At each end of a laser cutter's gantry beam something must catch the carriage and hold the limit switch that should have stopped it first. The same part has to fit both ends. Datum: the beam's top face, its middle and its centreline.

- A rubber buffer, 15 x 20 with an M4 stud, is centred 35 above the beam and 27 ahead of the centreline. Its back is 730 from the middle.
- The beam offers M5 threads at 751 and 765, also 27 ahead.
- The beam's front face is 40 ahead of the centreline.
- The switch, M8 x 1 and 45 long, stands upright at 750, 52 ahead, with its tip 36 above the beam.
- Impact: 300 N along the beam.
- 400 needed yearly.

The switch stands in front of the beam and the buffer above it, so I want one bracket that reaches both. It is cut from 4 mm S235 and folded once. An upright 26 mm wide and 45 high holds the buffer, and a foot 70 mm wide lies on the beam on two M5 screws.

The foot overhangs the beam's front by 22 mm, so the switch hangs down past the face with room for its lock nut. Turning the bracket round for the other end would put the switch behind, so the foot has a threaded M8 x 1 hole on each side, 25 mm from the centre, and one stays empty.

The impact bends the sheet most at the fold: 300 N x 33 mm on 26 x 4² / 6 = 69 mm³ gives 143 MPa, below the steel's 235. The foot widens only 10 mm out from the buffer face, clear of the fold.

The part in build123d (millimetres):

```python
"""X stop. Its foot overhangs the beam and holds a limit switch upright; with a hole on each side, it fits both ends.
The origin lies on the beam's top face, 730 from its middle and 27 ahead of its centreline; x runs outward along the beam. BEAM_TOP and X_STOP_Z are heights above the floor."""

import math
from build123d import *

THICK = 4
CLEAR = {3: 3.4, 4: 4.5, 5: 5.5, 6: 6.6, 8: 9}  # ISO 273, medium
SIDES = (1, -1)  # either side of the foot's middle
X_BUFFER = (15, 20, 4, 8)
SENSOR_RIM = 10
BEAM_TOP = 945
X_STOP_Z = 980
X_STOP_SCREWS = (21, 35)
X_STOP_W = 26
X_STOP_L = 44
X_SENSOR_AT = (20, 25)
EX, EY, EZ = Vector(1, 0, 0), Vector(0, 1, 0), Vector(0, 0, 1)
CUT = Mode.SUBTRACT


def spot(axis, u, v, s):
    """The point s along an axis, with u and v on the other two in the order x, y, z."""
    return Vector({"x": (s, u, v), "y": (u, s, v), "z": (u, v, s)}[axis])


def at(point, z=EZ, x=None):
    z = Vector(z).normalized()
    return Location(Plane(Vector(point), x_dir=(EY if abs(z.X) > 0.5 else EX) if x is None else x, z_dir=z))


def about(size, middle=0):
    return middle - size / 2, middle + size / 2


def holes(d, points, way, depth):
    with Locations(*[at(p, way) for p in points]):
        Cylinder(d / 2, depth, align=(Align.CENTER, Align.CENTER, Align.MIN), mode=CUT)


def folded(axis, rows, t, span=None, radii=None, r=None):
    """Sheet folded along an axis. rows: (u, v) of one face's section, or (u, v, from, to) where the sheet's ends differ from span.
    The metal lies to the left of the rows, or to the right if t is negative. radii: inside radius by row; r, or one thickness, elsewhere."""
    rows = [(*row, *span) if len(row) == 2 else row for row in rows]
    points = [Vector(*row[:2]) for row in rows]
    lift = lambda p, s: spot(axis, p.X, p.Y, s)
    left = lambda way: Vector(-way.Y, way.X)
    ways = [(b - a).normalized() if (b - a).length > 1e-6 else None for a, b in zip(points, points[1:])]
    solids, leg, way = [], [], next(w for w in ways if w is not None)

    def close_leg():
        rim = [lift(p, a) for p, a, _ in leg] + [lift(p, b) for p, _, b in leg[::-1]]
        rim = [p for p, q in zip(rim, rim[1:] + rim[:1]) if (p - q).length > 1e-6]
        solids.append(Solid.extrude(Face(Wire.make_polygon(rim)), lift(left(way) * t, 0)))

    for k, (point, row, onward) in enumerate(zip(points, rows, [*ways, None])):
        turn = 0 if onward is None else math.atan2(way.cross(onward).Z, way.dot(onward))
        if abs(turn) < 1e-6:
            leg.append((point, *row[2:]))
            continue
        hand = math.copysign(1, turn)
        radius = (radii or {}).get(k, r or abs(t)) + (abs(t) if hand * t > 0 else 0)
        setback = radius * math.tan(abs(turn) / 2)
        start = point - way * setback
        leg.append((start, *row[2:]))
        close_leg()
        edge = Face(Wire.make_polygon([lift(start, row[2]), lift(start, row[3]), lift(start + left(way) * t, row[3]), lift(start + left(way) * t, row[2])]))
        pivot = Axis(lift(start + left(way) * hand * radius, 0), lift(way, 0).cross(lift(onward, 0)))
        solids.append(Solid.revolve(edge, math.degrees(abs(turn)), pivot))
        leg, way = [(point + onward * setback, *row[2:])], onward
    close_leg()
    return solids[0].fuse(*solids[1:]).clean() if solids[1:] else solids[0]


z, (along, across) = X_STOP_Z - BEAM_TOP, X_SENSOR_AT
foot, root = about(2 * (across + SENSOR_RIM)), along - SENSOR_RIM
with BuildPart() as stop:
    add(folded("y", [(0, z + 10), (0, 0), (root, 0), (root, 0, *foot), (X_STOP_L, 0, *foot)], THICK, about(X_STOP_W)))
    holes(CLEAR[5], [(d, 0, 0) for d in X_STOP_SCREWS], EZ, THICK)
    holes(X_BUFFER[2], [(0, 0, z)], EX, THICK)
    holes(8, [(along, s * across, 0) for s in SIDES], EZ, THICK)  # M8 x 1

result = stop.part
```
